- Carries two cranks that swing a toy's legs, and gives way when a child holds a leg. It turns at 71 rpm.
- Datum: the shaft's axis and the toy's middle plane; left is plus.
- Acetal crank gear, loose on the shaft: bore 4.85 mm. Its left face, at +2.3, has six radial ridges 0.5 high, 0.6 wide on top, with 30 degree flanks, from radius 3.3 to 4.7. A spring on its right presses it leftward.
- The gear must drive up to about 31 mN m, then ratchet.
- Cranks: sockets of 4.45 mm from 8.6 to 12.5 each side, each with a flat 0.5 deep toward its pin, held by a 1.7 × 6 tapping screw. The two pins must stand half a turn apart.
- The cranks' hubs run in bearings 11.8 mm from the middle. A twisted leg pushes a pin with 30 N, 20.5 mm from the middle, nearly in line with the throw.
- 100,000 a year.

The ridges slide on this shaft whenever the clutch slips, so I choose nylon, which runs well against an acetal gear. It is moulded in one piece along its axis.

A flange 9.6 mm across and 1.9 mm thick carries six notches that match the ridges. The gear's seat is plain and round, 4.7 mm with a little draft. Nothing slides on a key under torque, so mainly the spring and the flanks set the slip point.

Each end is a 4.4 mm seat with one flat. The two flats face opposite ways, and the cranks cannot be fitted any other way.

The twisted leg decides the thickness. The moment is 30 × 8.7 = 261 N mm at the bearing and about 225 at the seat's inner end. With a section modulus of 7 mm³ beside the flat, that gives 32 MPa, below the roughly 45 at which moist nylon yields. The 1.35 mm screw pilot in the middle hardly weakens it.

CAD program (CadQuery, mm):

```python
"""Crank shaft. With the clutch's notched flange. Its two flats face opposite ways, so the cranks fit only half a turn apart."""

import math
import cadquery as cq

RIB_DRAFT = 0.6
CRANK_PILOT = 1.35
CRANK_GEAR_FACES = (-2.6, -0.1, 2.3)
CLUTCH_D = 9.6
CLUTCH_T = 1.9
CLUTCH_DOGS, DOG_H, DOG_TOP, DOG_RAMP, DOG_ENDS = 6, 0.5, 0.6, 30, (3.3, 4.7)
CRANK_SHAFT_D, CRANK_SHAFT_END, CRANK_SEAT_D, CRANK_FLAT = 4.7, 12.5, 4.4, 0.5
CRANK_FACES = (8.6, 13.1, 15.5, 24.3)


def tan(angle):
    return math.tan(math.radians(angle))


def dog(grow=0):
    """One of the clutch's ridges, on the crank gear's left face."""
    face, top, foot = CRANK_GEAR_FACES[2], DOG_TOP / 2 + grow, DOG_TOP / 2 + DOG_H / tan(DOG_RAMP) + 2 * grow
    start, end = DOG_ENDS[0] - 10 * grow, DOG_ENDS[1] + 20 * grow
    return (
        cq.Workplane("YZ", origin=(start, 0, 0))
        .polyline([(-foot, face), (foot, face), (top, face + DOG_H + grow), (-top, face + DOG_H + grow)])
        .close()
        .extrude(end - start)
    )


face, step = CRANK_GEAR_FACES[2], CRANK_FACES[0] - 0.1
seat_r, pilot_r = CRANK_SEAT_D / 2, CRANK_PILOT / 2


def shaft_r(z):
    """The drafted shaft's radius, widest at the clutch's face."""
    return CRANK_SHAFT_D / 2 - abs(z - face) * tan(RIB_DRAFT)


# half section, with the pilot narrowing from both ends to the middle
shaft = (
    cq.Workplane("XZ")
    .polyline([
        (pilot_r - CRANK_SHAFT_END * tan(RIB_DRAFT), 0),
        (pilot_r, -CRANK_SHAFT_END),
        (seat_r, -CRANK_SHAFT_END),
        (seat_r, -step),
        (shaft_r(-step), -step),
        (shaft_r(face), face),
        (CLUTCH_D / 2, face),
        (CLUTCH_D / 2, face + CLUTCH_T),
        (shaft_r(face + CLUTCH_T), face + CLUTCH_T),
        (shaft_r(step), step),
        (seat_r, step),
        (seat_r, CRANK_SHAFT_END),
        (pilot_r, CRANK_SHAFT_END),
    ])
    .close()
    .revolve(360, (0, 0), (0, 1))
)

# the clutch's notches
notch = dog(0.02)
for k in range(CLUTCH_DOGS):
    shaft = shaft.cut(notch.rotate((0, 0, 0), (0, 0, 1), 360 * k / CLUTCH_DOGS))

# a flat toward the crank pin at each end
flat = cq.Workplane("XY", origin=(seat_r - CRANK_FLAT, 0, step)).box(
    5, 10, CRANK_SHAFT_END - step, centered=(False, True, False)
)
shaft = shaft.cut(flat).cut(flat.rotate((0, 0, 0), (0, 1, 0), 180))

result = shaft
```
